- Holds a gripper's electrical connectors and air inlet on the front of its round valve housing. Datum: gripper axis, z = 0 at the connectors' mid-height, front at -y.
- Valve housing: 52.5 radius; M4 threads at x ±24.5, z ±5.7, starting at y -44.5. Wire window 20 x 12, corner radius 3.2, centred at x -5.5, z 0.7, with sharp metal edges.
- Two plates, 40 wide, 2.5 thick, from radius 52.8 to 76, inner faces at z ±10. M2.5 screws at (±17.2, -70) on both; at (±17.2, -55.4) below and (-16.4, -55.4) above.
- Behind the lower plate: sockets with 12 mm flanges at x -11 and 4, y -63. Behind the upper: a 10.8 mm flange at (-4.5, -63).
- Metal air elbow: x 7.5 to 18.9, y -67.9 to -52.5, z -2.8 to 10, its front corners rounded to 1 mm at x 7.5 and 6.4 mm at x 18.9; its spigot leaves rearward. The upper plate's fourth screw, at (16.4, -55.4), holds it.
- Plugging forces, and 35 N forward from the elbow, by 7 bar on its 8 mm spigot. Within 85 mm of the axis. 300 a year.

The block needs openings at top, bottom, front and rear, with rooms that meet inside. A mould would need slides on most sides, and milling would need many set-ups. Laser-sintered PA12 gives the shape directly at 300 a year, and since the air stays in the metal elbow, its porosity does no harm.

It is 62 mm wide and 25 mm high, with its front curved to a 76 mm radius flush with the plates. Both plates sink 2.5 mm into it. Seven of their screws go into M2.5 heat-set inserts, because threads in the nylon would wear out; the eighth goes into the elbow.

Four deep 8 mm bores take the M4 heads to a seat at y -54.5, close to the valve housing, so the screws stay short.

A collar with a 1 mm wall reaches through the metal window and keeps its edges off the wires. The sockets share a 12.6 mm wide bay, and a shaft runs through to the main connector. The elbow's pocket has 0.3 mm play and is open at top and rear, so the elbow drops in. The air's 35 N on it passes through the upper plate's screws, or once the play is used up through the pocket's front wall, and on to the four M4 screws: a light load for all of them.

The model, in build123d:

```python
"""Connector block."""

from math import atan2, degrees, hypot, radians, tan
from build123d import *

FRONT = (0, -1, 0)
BACK = (0, 1, 0)
STANDING = (Align.CENTER, Align.CENTER, Align.MIN)
SIDES = (1, -1)
DRILL_POINT = 140
TOP_Z = 55
ADAPTER_H = 16
MODULE_Z = TOP_Z + ADAPTER_H
LOBE_R = 52.5
AIR_X = 12.5
SUPPLY_Z = 20
WINDOW_X = -5.5
WINDOW_W = 20
WINDOW_H = 12
WINDOW_Z = 18.5
WINDOW_R = 3.2
BLOCK_Z, BLOCK_W, BLOCK_H, BLOCK_R, BLOCK_CORNER, BLOCK_EDGE = 88.8, 62, 25, 76, 7, 0.6
BLOCK_SCREW_X, BLOCK_SCREW_Z, BLOCK_BORE = 24.5, 5.7, 8
BLOCK_SEAT_Y, BLOCK_CLEAR = -54.5, 4.5
PANEL_W = 40
PANEL_T = 2.5
PANEL_GAP = 0.3
PANEL_SCREW_X = 17.2
PANEL_SCREW_YS = (-70, -55.4)
PANEL_SEAT = BLOCK_H / 2 - PANEL_T
INSERT_D, INSERT_DEPTH = 3.5, 5  # holes for M2.5 heat-set inserts, 0.4 under their knurl
ROW_Y, SOCKET_XS, MAIN_X = -63, (-11, 4), -4.5
LINER_WALL, LINER_END_Y = 1, -42.5  # a collar lines the module's window as a grommet
BAY_W, BAY_H, SHAFT_L = 12.6, 9, 20  # rooms for the sockets and their wires
ELBOW_XS, ELBOW_YS, ELBOW_WALL, ELBOW_R = (7.5, 18.9), (-67.9, -52.5), 5, 1
ELBOW_Z = MODULE_Z + SUPPLY_Z - BLOCK_Z
ELBOW_SCREW_X = 16.4


def corners(x, y, z):
    """The four points of a rectangular hole pattern."""
    return [(x, -y, z), (x, y, z), (-x, y, z), (-x, -y, z)]


def block_spots(y, z):
    return [(x, y, z + dz) for x, dz, _ in corners(BLOCK_SCREW_X, BLOCK_SCREW_Z, 0)]


def panel_spots(z, top=False):
    """The screws of a plate; the supply plate's last one goes into the elbow."""
    return [(s * x, y, z) for x, y in zip((PANEL_SCREW_X, ELBOW_SCREW_X if top else PANEL_SCREW_X), PANEL_SCREW_YS) for s in (-1, 1)]


def insert_spots(side):
    return panel_spots(PANEL_SEAT, top=True)[:-1] if side > 0 else panel_spots(-PANEL_SEAT)


def bore(spots, way, d, depth, lead=0.0, point=False):
    """Cuts flat-bottomed holes from the piece being built, with a 45 degree lead-in or countersink."""
    with Locations(*[Plane(spot, z_dir=way) for spot in spots]):
        Cylinder(d / 2, depth, align=STANDING, mode=Mode.SUBTRACT)
        if lead:
            Cone(d / 2 + lead, d / 2, lead, align=STANDING, mode=Mode.SUBTRACT)
        if point:
            with Locations((0, 0, depth)):
                Cone(d / 2, 0, d / 2 / tan(radians(DRILL_POINT / 2)), align=STANDING, mode=Mode.SUBTRACT)


def level(z):
    return Plane.XY.offset(z)


def outline(*points):
    """A face through corner points, whichever way round they run."""
    turn = sum(a[0] * b[1] - a[1] * b[0] for a, b in zip(points, points[1:] + points[:1]))
    with BuildSketch() as sketch:
        Polygon(*(points if turn > 0 else points[::-1]), align=None)
    return sketch.sketch


def turned(*points, mode=Mode.ADD):
    """Revolves a profile of (radius, height) points about z."""
    revolve(Plane.XZ * outline(*points), Axis.Z, mode=mode)


def band(x0, x1, y0, y1):
    return outline((x0, y0), (x1, y0), (x1, y1), (x0, y1))


def slot(a, b, width):
    with BuildSketch() as sketch:
        with Locations(((a[0] + b[0]) / 2, (a[1] + b[1]) / 2)):
            SlotCenterToCenter(hypot(b[0] - a[0], b[1] - a[1]), width, rotation=degrees(atan2(b[1] - a[1], b[0] - a[0])))
    return sketch.sketch


def rounded(centre, length, width, radius):
    with BuildSketch() as sketch:
        with Locations(centre):
            RectangleRounded(length, width, radius)
    return sketch.sketch


def elbow_outline(grow=0.0, rear=ELBOW_YS[1]):
    """Its front right corner is rounded about the fitting, to clear an insert of the block."""
    with BuildSketch() as sketch:
        add(band(ELBOW_XS[0] - grow, ELBOW_XS[1] + grow, ELBOW_YS[0] - grow, rear))
        left, right = sketch.vertices().group_by(Axis.Y)[0].sort_by(Axis.X)
        fillet(right, ELBOW_XS[1] - AIR_X + grow)
        fillet(sketch.vertices().sort_by_distance(left)[0], ELBOW_R + grow)
    return sketch.sketch


def window(z, inset=0.0):
    return rounded((WINDOW_X, z), WINDOW_W - 2 * inset, WINDOW_H - 2 * inset, WINDOW_R - inset)


window_z = MODULE_Z + WINDOW_Z - BLOCK_Z
with BuildPart() as block:
    extrude(Plane.XZ * rounded((0, 0), BLOCK_W, BLOCK_H, BLOCK_CORNER), 2 * BLOCK_R)
    turned((LOBE_R, -BLOCK_H), (BLOCK_R, -BLOCK_H), (BLOCK_R, BLOCK_H), (LOBE_R, BLOCK_H), mode=Mode.INTERSECT)
    bore(block_spots(BLOCK_SEAT_Y, 0), FRONT, BLOCK_BORE, BLOCK_R)
    fillet(block.faces().sort_by(Axis.Y)[0].edges(), BLOCK_EDGE)
    bore(block_spots(BLOCK_SEAT_Y, 0), BACK, BLOCK_CLEAR, BLOCK_H)
    for s in SIDES:
        extrude(level(s * PANEL_SEAT) * band(-PANEL_W / 2 - PANEL_GAP, PANEL_W / 2 + PANEL_GAP, -2 * BLOCK_R, 0), s * BLOCK_H, mode=Mode.SUBTRACT)
        bore(insert_spots(s), (0, 0, -s), INSERT_D, INSERT_DEPTH)
    # Rooms for the connectors, and the wires' way to the module
    extrude(level(-PANEL_SEAT) * slot((SOCKET_XS[0], ROW_Y), (SOCKET_XS[1], ROW_Y), BAY_W), BAY_H, mode=Mode.SUBTRACT)
    extrude(level(-PANEL_SEAT) * rounded((MAIN_X, ROW_Y), SHAFT_L, BAY_W, BAY_W / 2 - 1), BLOCK_H, mode=Mode.SUBTRACT)
    extrude(Plane.XZ.offset(-LINER_END_Y) * window(window_z, PANEL_GAP), LOBE_R + LINER_END_Y + LINER_WALL)
    extrude(Plane.XZ * window(window_z, PANEL_GAP + LINER_WALL), -ROW_Y, mode=Mode.SUBTRACT)
    # Room for the inlet elbow, open to the top and the rear
    extrude(level(ELBOW_Z - ELBOW_WALL - PANEL_GAP) * elbow_outline(PANEL_GAP, rear=0), BLOCK_H, mode=Mode.SUBTRACT)

result = block.part
```
